Rear half of a robot's outer skin. Origin on the ground at the robot's centre, y to the rear, z up. It meets the front half at y = 0, the bumper at z = 70 and the deck covers at z = 228. The body is 690 mm wide and ends at y = 460, bowed at R1700.

It must clear or show these:
- wheels 195 mm in diameter on the line y = 0, rising up to 8 mm
- a scanner at y = 418, 49 mm across, looking out between z = 203 and 224
- a panel 142 mm wide, up to z = 129
- corner lights 42 mm high, centred at z = 139
- 19 mm lamps at x ±157, z = 144
- charging pads 64 x 32 mm at x ±136, z = 104, touched by the dock

Supports with M5 threads are at (±310, 210) and (±201, 335), tops at z = 225. Indoors, 5 to 40 °C. 200 a year; no large injection tool.

A large, thin, rounded skin at 200 a year suits vacuum forming: ABS, 3 mm after forming, with the openings routed afterwards. The skin's area is about 0.51 m² over a plan of 0.31 m², 1.65 times as much, so the sheet must start at about 5 mm; a 3 mm sheet would thin to 1.8 mm on average. This holds if both halves are formed as one piece and cut apart at y = 0. Formed alone, the rear half needs a fourth wall there on the tool, 0.11 m² more; that makes twice the plan, and the sheet must start at about 6 mm. The walls lean in 2.5 mm between z = 70 and 186 to leave the tool, then roll in to the rim at 228.

The scanner needs a free view, so the end is scooped down to a ledge at z = 199, just below its window, with a 62 x 52 mm notch for its head. The scoop widens upward.

The wheel arches have a 107 mm radius and their tops are at 208.5. With the wheel 8 mm up, about 5.6 mm is left over the tyre. The charging windows are 70 x 38 mm, 3 mm clear round each pad, so the dock's fingers don't rub the plastic.

The four screw holes are 6.6 mm for M5. Over 620 mm ABS grows about 1 mm more than steel in 20 °C, half at each side, and the holes allow 0.8.

CAD program (build123d, mm):

```python
"""Rear shell, drawn with its end toward -y: turn it by 180 degrees about z to bring it to its place at the robot's rear."""

import functools
import math
from build123d import *

def polar(r, angle):
    return r * math.cos(math.radians(angle)), r * math.sin(math.radians(angle))


def corners(x, y):
    return [(x, y), (-x, y), (-x, -y), (x, -y)]


SIDES = (1, -1)  # the robot's left and right
ENDS = (0, 180)  # front and rear
CLEAR = {3: 3.4, 4: 4.5, 5: 5.5, 6: 6.6, 8: 9}  # ISO 273, medium
WIDTH, LENGTH, CORNER_R, BOW_R = 690, 920, 100, 1700
SKIRT_TOP = 70
RIM_Z = 228
HEIGHT = 260
SHELL_T, SEAM = 3, 0.6
SHOULDER = [(186, 2.5, 2.5, 97.5), (193, 2.8, 5, 97), (200, 3.4, 12, 96), (207, 5, 24, 94), (214, 8.5, 39, 91), (220, 13, 54, 87), (225, 19, 69, 83), (RIM_Z, 24, 80, 80), (233, 36, 104, 72)]
WALL_DRAFT = SHOULDER[0][1] / (SHOULDER[0][0] - SKIRT_TOP)  # to leave the tool
LEDGE_Z, SCOOP_R, SCOOP_BLEND, RIM_BLEND = 199, 40, 12, 8
SCOOP = [(LEDGE_Z, 256, 80), (250, 346, 98)]  # height, half width, set-back
HATCH = (50, 125, 50)  # set-backs and corner radius of the opening under the deck covers
ARCH_R = 107
ARCH_RISE = 4  # leaves 5.6 over the tyre with the wheel at its highest
CREASE, CREASE_R = (3.9, 216.7), 6  # a shallow flute along each shoulder: set-back and height of its axis
LIDAR_Y, LIDAR_NOTCH, NOTCH_BEVEL, NOTCH_DISH, DISH_DEPTH = -418, (62, 52, 10), 1.2, (76, 58, 10), 1
PANEL_W = 142
PANEL_TOP = 129
PANEL_R = 26
PANEL_GAP = 1
BUTTON_Z = 104
LAMP_X = 157
LAMP_Z = 144
LAMP_THREAD = 19
LAMP_HOLE = LAMP_THREAD + 0.3
LIGHT_Z = 139
LIGHT_H = 42
LIGHT_R = 10
LIGHT_ENDS = (246, 320)
LIGHT_DEPTH = 55
FLOOR_T = 8
RAIL_X = 201
RAIL_SCREW_Y = 335
RAIL_Z = RIM_Z - SHELL_T - FLOOR_T
POSTS = corners(310, 210)
COVER_SCREWS = POSTS + corners(RAIL_X, RAIL_SCREW_Y)
WHEEL_D = 195
AXLE_Z = WHEEL_D / 2
BRACKET_Y = -428
CONTACT_TURN = 4.6
CONTACT_WINDOW = (70, 38, 8)
CONTACT_BLOCK = (80, 46, 26)


def rod(d, z0, z1, at=((0, 0),), mode=Mode.ADD):
    with Locations(*[(x, y, (z0 + z1) / 2) for x, y in at]):
        Cylinder(d / 2, abs(z1 - z0), mode=mode)


def bore(d, z0, z1, at=((0, 0),)):
    rod(d, z0, z1, at, Mode.SUBTRACT)


def corner_of(side, end, r):
    """Centre of a corner of the plan, and the angle at which the bow leaves it."""
    x = WIDTH / 2 - side - r
    turn = math.asin(x / (BOW_R - end - r))
    return x, LENGTH / 2 - BOW_R + (BOW_R - end - r) * math.cos(turn), turn


def plan(z, side, end=None, r=None):
    """The body's outline at height z, set back at the sides and at the bowed ends."""
    end, r = side if end is None else end, r or CORNER_R - side
    x, y, turn = corner_of(side, end, r)
    u, v = x + r * math.sin(turn), y + r * math.cos(turn)
    with BuildSketch(Plane.XY.offset(z)) as outline:
        with BuildLine():
            for s in SIDES:
                Line((s * (x + r), -s * y), (s * (x + r), s * y))
                RadiusArc((s * (x + r), s * y), (s * u, s * v), -r)
                RadiusArc((s * u, s * v), (-s * u, s * v), end - BOW_R)
                RadiusArc((-s * u, s * v), (-s * (x + r), s * y), -r)
        make_face()
    return outline.sketch


def on_wall(x, y, z, heading, lean=0):
    """A place on the shell: z points out of it, y up."""
    out = Vector(*polar(1, heading), lean)
    return Plane((x, y, z), x_dir=Vector(0, 0, 1).cross(out), z_dir=out)


LAMP_BOW = BOW_R - WALL_DRAFT * (LAMP_Z - SKIRT_TOP)
LAMP_TURN = math.asin(LAMP_X / LAMP_BOW)
LAMP_PLANES = [on_wall(s * LAMP_X, BOW_R - LENGTH / 2 - LAMP_BOW * math.cos(LAMP_TURN), LAMP_Z, s * math.degrees(LAMP_TURN) - 90, WALL_DRAFT) for s in SIDES]
PANEL_PLANE = on_wall(0, BRACKET_Y, BUTTON_Z, -90)
CONTACT_X = (BOW_R - SHELL_T) * math.sin(math.radians(CONTACT_TURN))


def scoop(wall):
    """The hollow across one end, through which the lidar looks."""
    (z0, half0, end0), (z1, half1, end1) = SCOOP
    wider, deeper = (wall * (math.hypot(1, run / (z1 - z0)) - run / (z1 - z0)) for run in (half1 - half0, end1 - end0))
    with BuildPart() as hollow:
        for z, half, end in SCOOP:
            with BuildSketch(Plane.XY.offset(z - wall)) as level:
                with Locations((0, -LENGTH / 2)):
                    Rectangle(2 * (half + wider), LENGTH / 3)
                with Locations((0, BOW_R - LENGTH / 2)):
                    Circle(BOW_R - end - deeper, mode=Mode.SUBTRACT)
                fillet(level.vertices().group_by(Axis.Y)[-1], SCOOP_R + wall)
        loft(ruled=True)
        fillet(hollow.faces().sort_by(Axis.Z)[0].edges().sort_by(Axis.Y)[1:], SCOOP_BLEND + wall)
    return hollow.part


@functools.cache
def hull(wall=0):
    """The white body as one solid; with a wall, the room inside it."""
    rows = SHOULDER
    if wall:
        slopes = [[(b[i] - a[i]) / (b[0] - a[0]) for i in (1, 2)] for a, b in zip(rows, rows[1:])]
        steep = [[math.hypot(1, 0.4 * below + 0.6 * above) for below, above in zip(*pair)] for pair in zip(slopes, slopes[1:])]
        rows = [(z, side + wall * s, end + wall * e, r - wall) for (z, side, end, r), (s, e) in zip(rows, [(1, 1), *steep, steep[-1]])]
    with BuildPart() as body:
        loft([plan(SKIRT_TOP, wall), plan(*rows[0])], ruled=True)
        loft([plan(*row) for row in rows])
        add([scoop(wall).rotate(Axis.Z, end) for end in ENDS], mode=Mode.SUBTRACT)
        fillet(body.edges(Select.NEW).filter_by_position(Axis.Z, 0, rows[-1][0] - 0.1), SCOOP_BLEND - wall)
        split(bisect_by=Plane.XY.offset(RIM_Z - wall), keep=Keep.BOTTOM)
        fillet(body.faces().sort_by(Axis.Z)[-1].edges(), RIM_BLEND - wall)
        with Locations(*[(s * (WIDTH / 2 - CREASE[0]), 0, CREASE[1]) for s in SIDES]):
            Cylinder(CREASE_R + wall, LENGTH, rotation=(90, 0, 90), mode=Mode.SUBTRACT)
    return body.part


def arch_outline():
    with BuildSketch(Plane.YZ) as arch:
        with Locations((0, AXLE_Z / 2 + ARCH_RISE)):
            SlotCenterToCenter(AXLE_Z, 2 * ARCH_R, rotation=90)
    return arch.sketch


def panel_outline(gap):
    with BuildSketch(PANEL_PLANE) as outline:
        with Locations((0, SKIRT_TOP - BUTTON_Z)):
            RectangleRounded(PANEL_W + 2 * gap, 2 * (PANEL_TOP - SKIRT_TOP + gap), PANEL_R + gap)
    return outline.sketch


def light_outlines(s):
    """A corner's window is cut from the end and from the side; the two cuts meet."""
    outlines = []
    for plane in (on_wall(s * (LIGHT_ENDS[0] + LIGHT_DEPTH), -LENGTH / 2, LIGHT_Z, -90), on_wall(s * WIDTH / 2, -LIGHT_ENDS[1] - LIGHT_DEPTH, LIGHT_Z, 90 - 90 * s)):
        with BuildSketch(plane) as outline:
            RectangleRounded(2 * LIGHT_DEPTH, LIGHT_H, LIGHT_R)
        outlines.append(outline.sketch)
    return outlines


@functools.cache
def make_shell():
    with BuildPart() as shell:
        add(hull())
        add(hull(SHELL_T), mode=Mode.SUBTRACT)
        split(bisect_by=Plane.XZ.offset(SEAM / 2))
        extrude(plan(RAIL_Z, *HATCH), HEIGHT, mode=Mode.SUBTRACT)
        extrude(arch_outline(), WIDTH, both=True, mode=Mode.SUBTRACT)
        extrude(panel_outline(PANEL_GAP), CORNER_R, mode=Mode.SUBTRACT)
        for s in SIDES:
            for outline in light_outlines(s):
                extrude(outline, -LIGHT_DEPTH, mode=Mode.SUBTRACT)
        with BuildSketch(*LAMP_PLANES):
            Circle(LAMP_HOLE / 2)
        extrude(amount=2 * SHELL_T, both=True, mode=Mode.SUBTRACT)
        with BuildSketch(Plane.XY.offset(LEDGE_Z)):
            with Locations((0, LIDAR_Y)):
                RectangleRounded(*LIDAR_NOTCH)
        extrude(amount=-2 * SHELL_T, mode=Mode.SUBTRACT)
        with BuildSketch(Plane.XY.offset(LEDGE_Z - DISH_DEPTH)):
            with Locations((0, LIDAR_Y)):
                RectangleRounded(*NOTCH_DISH)
        extrude(amount=SHELL_T, mode=Mode.SUBTRACT)
        dish = shell.faces().filter_by(Plane.XY).filter_by_position(Axis.Z, LEDGE_Z - DISH_DEPTH - 0.01, LEDGE_Z - DISH_DEPTH + 0.01)[0]
        chamfer(dish.inner_wires()[0].edges(), NOTCH_BEVEL)
        bore(CLEAR[6], RAIL_Z, RIM_Z, COVER_SCREWS)  # wide, for the shell grows with heat
    return shell.part


def contact_outline(s):
    with BuildSketch(on_wall(s * CONTACT_X, -LENGTH / 2, BUTTON_Z, -90)) as outline:
        RectangleRounded(*CONTACT_WINDOW)
    return outline.sketch


with BuildPart() as shell:
    add(make_shell())
    for s in SIDES:
        extrude(contact_outline(s), -CONTACT_BLOCK[2], mode=Mode.SUBTRACT)  # the dock's sprung fingers reach in here

result = shell.part
```
